At the low end of a tracked trolley, the rubber track turns back round this wheel. The track is 42 mm wide, with full-width inner teeth 3.5 mm high; from tooth tips to lug tips it is 19 mm thick. The wheel runs on two 6203 bearings (17 × 40 × 12 mm) on a fixed axle between plates 50 mm apart. Each bearing starts 4 mm from its plate, behind a fixed spacer 32 mm across, and a hood lies 74 mm above the axis. The track loads the wheel with 4.2 kN in work and 8.3 kN at peak, at about 24 rpm, outdoors. The trolley's mass is critical. Yearly need: 600.

A large wheel bends the track's steel cords gently, and the hood sets the limit. A 94 mm tread puts the lug tips at 47 + 19 = 66 mm, 8 mm under the hood.

The track must not wander, so the tread lies between two flanges 43 mm apart, which leaves 1 mm of play. They stand 3 mm high, less than the 3.5 mm teeth, so they guide the teeth's ends and never touch the belt between them.

The wheel is 48 mm wide and clears each plate by 1 mm. A recess 80 mm across and 3 mm deep in each face sets the hub back to the bearings and clears the fixed spacers. The seats are 0.02 mm tight, with a 35 mm bore between them as a shoulder for both outer rings.

It is turned from 6061-T6 bar, from both ends. It weighs about 0.7 kg; steel would be 2 kg.

CAD program (build123d, mm):

```python
"""Idler."""

from build123d import *

LEAD = 0.5  # lead-in chamfer
BEARING_TIGHT = 0.02
IDLER_D = 94
IDLER_FLANGE = 100
IDLER_W = 48
IDLER_RIM = 2.5
IDLER_RECESS = (80, 3)
DRIVE_BEARING = IDLER_BEARING = (17, 40, 12, 24.4)  # 6203: bore, outside, width, inner ring


def outline(*corners):
    """A polygon of corners (x, y) or (x, y, radius)."""
    points = [c[:2] for c in corners]
    if sum(a[0] * b[1] - b[0] * a[1] for a, b in zip(points, points[1:] + points[:1])) < 0:
        points.reverse()
    with BuildSketch() as sketch:
        Polygon(*points, align=None)
        for x, y, radius in (c for c in corners if len(c) == 3):
            fillet(sketch.vertices().sort_by_distance((x, y, 0))[0], radius)
    return sketch.sketch


def shouldered(*steps):
    """(r, z) along a shaft or bore of steps (diameter, from, to)."""
    return [(d / 2, z) for d, *ends in steps for z in ends]


def spin(outside, inside=None, lead=LEAD):
    """Revolves a piece about z, with a lead-in on the rims of both its ends."""
    (r0, z0), (r1, z1) = outside[0], outside[-1]
    points = [(r0 - lead, z0), (r0, z0 + lead), *outside[1:-1], (r1, z1 - lead), (r1 - lead, z1)]
    if inside:
        r0, r1 = inside[0][0], inside[-1][0]
        points += [(r1 + lead, z1), (r1, z1 - lead), *inside[-2:0:-1], (r0, z0 + lead), (r0 + lead, z0)]
    else:
        points += [(0, z1), (0, z0)]
    revolve(Plane.XZ * outline(*points), Axis.Z)


def seats(bearing, z0, z1):
    """A bore with a seat for this bearing in each end."""
    _, d, width, _ = bearing
    return shouldered((d - BEARING_TIGHT, z0, z0 + width), (d - 5, z0 + width, z1 - width), (d - BEARING_TIGHT, z1 - width, z1))


rim, (recess, deep) = IDLER_RIM, IDLER_RECESS
bore = seats(IDLER_BEARING, deep, IDLER_W - deep)
r = bore[0][0]
with BuildPart() as idler:
    spin(shouldered((IDLER_FLANGE, 0, rim), (IDLER_D, rim, IDLER_W - rim), (IDLER_FLANGE, IDLER_W - rim, IDLER_W)),
         [(recess / 2, 0), (recess / 2, deep), (r + LEAD, deep), (r, deep + LEAD), *bore[1:-1], (r, IDLER_W - deep - LEAD), (r + LEAD, IDLER_W - deep), (recess / 2, IDLER_W - deep), (recess / 2, IDLER_W)])

result = idler.part
```
